This part closes the far end of a linear module and holds the free end of its ball screw. Datum: middle of the beam's underside, at its end face.

The beam's end is 80 x 20 mm, with M6 threads at x = ±10 and ±30, z = 10. On top, at z = 20, it has two milled shoulders facing outward at x = ±19, 1.2 mm high; the bearing must be located sideways from these. The rails begin 2 mm in from the end. Guide blocks run up to the plate with their undersides at z = 23.

The screw's axis is at z = 45. Its bearing, 8 x 22 x 7 mm, is fixed on the screw and has to move lengthwise as the 460 mm screw and the aluminium beam warm by 20 K.

In a fault the carriage runs against the plate with 1,000 N, about level with the screw. Another axis passes over at z = 61. 1,200 a year, for dry rooms.

The plate is milled from 6061-T6 bar over 11.5 mm thick, to 80 x 59 x 10 mm without its lugs, which leaves 2 mm under the axis that passes over it.

The bearing slides in a 22 mm seat, 7.5 mm deep and open toward the beam. When both warm by 20 K, the beam outgrows the screw by about 460 x (23 - 11) x 10⁻⁶ x 20 = 0.11 mm and draws the bearing that far toward the open side, where nothing in the seat stops it. Behind the bearing is 0.5 mm of room, where a screw 20 K warmer than its beam needs about 460 x 11 x 10⁻⁶ x 20 = 0.1 mm. A 14 mm window goes on through the plate.

Two lugs on the inner face lie on the rail seats against the shoulders, with 0.06 mm of play a side before anodising. Cut in the same holding as the bearing seat, they place it without gauging. They are 1.5 mm long, short of the rails, and 2.5 mm high, so the guide blocks pass over them.

The M6 heads are sunk 6.2 mm. The weakest section runs through these four counterbores, where 36 mm of full thickness remains. In a fault it sees 1000 x 35 / (36 x 10² / 6) = 58 MPa, well below yield.

The model, in build123d:

```python
"""End plate. The face on z = 0 lies on the base's end; y is the module's height."""

from build123d import *

WIDTH = 80
PLATE_T = 10
AXIS_Z = 45  # ball screw above the base's underside
EDGE = 0.4  # broken edges
LEAD_IN = 0.5  # chamfer at the mouth of a seat
CLEAR = {3: 3.4, 4: 4.5, 5: 5.5, 6: 6.6}
CBORE = {3: 6, 4: 8, 5: 9.5, 6: 11}
BASE_H = 20
CORE_XS = (-30, -10, 10, 30)
CORE_Z = BASE_H / 2
DATUM_PLAY = 0.06  # a side before anodising, of what straddles the two shoulders
RAIL_X = 25
RAIL_W = 12
SHOULDER_X = RAIL_X - RAIL_W / 2
FAR_BEARING = (8, 22, 7, 12.5)  # 608
FAR_FLOAT = 0.5  # the 608's outer ring slides in an H7 seat and has this room
END_PLATE_H, END_WINDOW = 59, 14
LUG_H, LUG_L = 2.5, 1.5  # two lugs lie on the rail seats, against the shoulders, and so locate the end plate's bearing
PLATE_SINK = 6.2  # counterbores of the M6 screws
STANDING = (Align.CENTER, Align.MIN)
PLATE_SCREWS = [(x, CORE_Z) for x in CORE_XS]


def seat(d, depth):
    """A bored seat, down from z = 0, with its lead-in."""
    with BuildPart(mode=Mode.PRIVATE) as bore:
        with BuildSketch(Plane.XZ):
            Polygon((0, 0), (0, -depth), (d / 2, -depth), (d / 2, -LEAD_IN), (d / 2 + LEAD_IN, 0), align=None)
        revolve(axis=Axis.Z)
    return bore.part


def rims(part):
    """The outlines of a plate's two faces."""
    faces = part.faces().sort_by(Axis.Z)
    return faces[0].outer_wire().edges() + faces[-1].outer_wire().edges()


def rounded(corners):
    with BuildSketch(mode=Mode.PRIVATE) as outline:
        Polygon(*[(x, y) for x, y, _ in corners], align=None)
        for x, y, r in corners:
            if r:
                fillet(outline.vertices().sort_by_distance((x, y, 0))[0], r)
    return outline.sketch


def flipped(x, y, z=0):
    return Location((x, y, z), (180, 0, 0))


def lug_outlines():
    inner, outer = SHOULDER_X + DATUM_PLAY, SHOULDER_X + RAIL_W
    return [[(x0, BASE_H, 0), (x1, BASE_H, 0), (x1, BASE_H + LUG_H, 0), (x0, BASE_H + LUG_H, 0)] for x0, x1 in ((-outer, -inner), (inner, outer))]


_, outside, width, _ = FAR_BEARING
with BuildPart() as plate:
    with BuildSketch():
        Rectangle(WIDTH, END_PLATE_H, align=STANDING)
    extrude(amount=PLATE_T)
    chamfer(rims(plate), EDGE)
    with BuildSketch():
        for lug in lug_outlines():
            add(rounded(lug))
    extrude(amount=-LUG_L)
    chamfer(plate.edges().group_by(Axis.Z)[0], EDGE)
    with Locations(flipped(0, AXIS_Z)):
        add(seat(outside, width + FAR_FLOAT), mode=Mode.SUBTRACT)
    with Locations((0, AXIS_Z, PLATE_T)):
        CounterSinkHole(END_WINDOW / 2, END_WINDOW / 2 + EDGE, counter_sink_angle=90)
    with Locations(*[(x, y, PLATE_T) for x, y in PLATE_SCREWS]):
        CounterBoreHole(CLEAR[6] / 2, CBORE[6] / 2, PLATE_SINK)

result = plate.part
```
